The tail rotor shaft of our helicopter runs in two bearings, each held by a plate on the side of the tail case. Design one plate that serves either side: 300 a year.

Seen from the side, the shaft is the origin. The bearing is a 688, 8 × 16 × 5 mm, flush with the plate's inner face. The case is a block 46 mm high, from 74 to 38 mm ahead of the shaft. Its 3.4 mm through-holes are 67 and 45 mm ahead, 19.5 mm above and below. On one side an M5 set screw stands 1.6 mm out of the case, 56 mm ahead at the shaft's height. On one side only, a 12 mm square post stands outside, 26 mm ahead, with M3 threads 12 mm above and below the shaft's height.

The belt pulls the shaft forward with up to 160 N, shared by both bearings. If the pitch servo stalls, the shaft pushes outward along its axis with 350 N. All of it hangs far behind the mast, so grams matter.

The plate overhangs the case by the length from its rear edge to the shaft, and it has to hold a bearing seat. I mill it from 6061-T6, 6 mm thick: 5 for the bearing and 1 for a lip outside it.

The seat is 15.99 mm, bored from the inner face. The lip, open to 13 mm, stops the bearing from moving outward. At 350 N it shears at 350 / (π × 16 × 1) = 7 MPa.

The outline is 46 mm high over the case and tapers towards the shaft, with 5 mm of metal behind the bearing. A slot of 48 × 16 mm between the screw rows saves about 12 g and leaves room for the set screw.

The outline, slot and holes are symmetric about the shaft's height, so the same plate turns over to serve left or right. The post's two holes are in every plate and stay empty on one side. That is cheaper than keeping two versions.

The part in CadQuery (millimetres):

```python
"""Tail plate, the same on both sides. The tail shaft stands on x = y = 0, x points rearward, and the outer face lies on z = 0."""

import cadquery as cq

CLEAR = {3: 3.4, 4: 4.5}
LEAD_IN, PRESS = 0.5, 0.01  # chamfer of a bore; interference of a bearing ring
BAR = 12
SMALL_BEARING = (8, 16, 5)
CASE_HALF = 20
TAIL_CLAMP = (-74, -38)
TAIL_HIGH = 46
TAIL_PLATE_T = 6
TAIL_BOLTS_AT = [(y, z) for y in (-67, -45) for z in (-19.5, 19.5)]
CRANK_PIVOT = (-CASE_HALF - TAIL_PLATE_T - BAR / 2, -26)
CRANK_SCREW_Z = 12


def seat_for(size):
    return round(size[1] - PRESS, 2)


CRANK_BLOCK_HOLES = [(CRANK_PIVOT[1], s * CRANK_SCREW_Z) for s in (-1, 1)]

half = TAIL_HIGH / 2
plate = (
    cq.Workplane("XY")
    .polyline([(TAIL_CLAMP[0], -half), (-18, -half), (13, -11), (13, 11), (-18, half), (TAIL_CLAMP[0], half)])
    .close()
    .extrude(TAIL_PLATE_T)
)
plate = plate.edges(cq.selectors.BoxSelector((-19, -half - 1, -1), (-17, half + 1, TAIL_PLATE_T + 1))).fillet(10)
plate = plate.edges("|Z and >X").fillet(9)
plate = plate.edges("|Z and <X").fillet(3)

plate = (
    plate.faces(">Z")
    .workplane(origin=(0, 0, 0))
    .pushPoints([(-42, 0)])
    .slot2D(48, 16)
    .cutThruAll()
    .pushPoints(TAIL_BOLTS_AT + CRANK_BLOCK_HOLES)
    .hole(CLEAR[3])
    .pushPoints([(0, 0)])
    .cboreHole(13, seat_for(SMALL_BEARING), SMALL_BEARING[2])
)

# lead-in of the bearing seat
plate = plate.edges(cq.selectors.NearestToPointSelector((0, 0, TAIL_PLATE_T))).chamfer(LEAD_IN)

result = plate
```
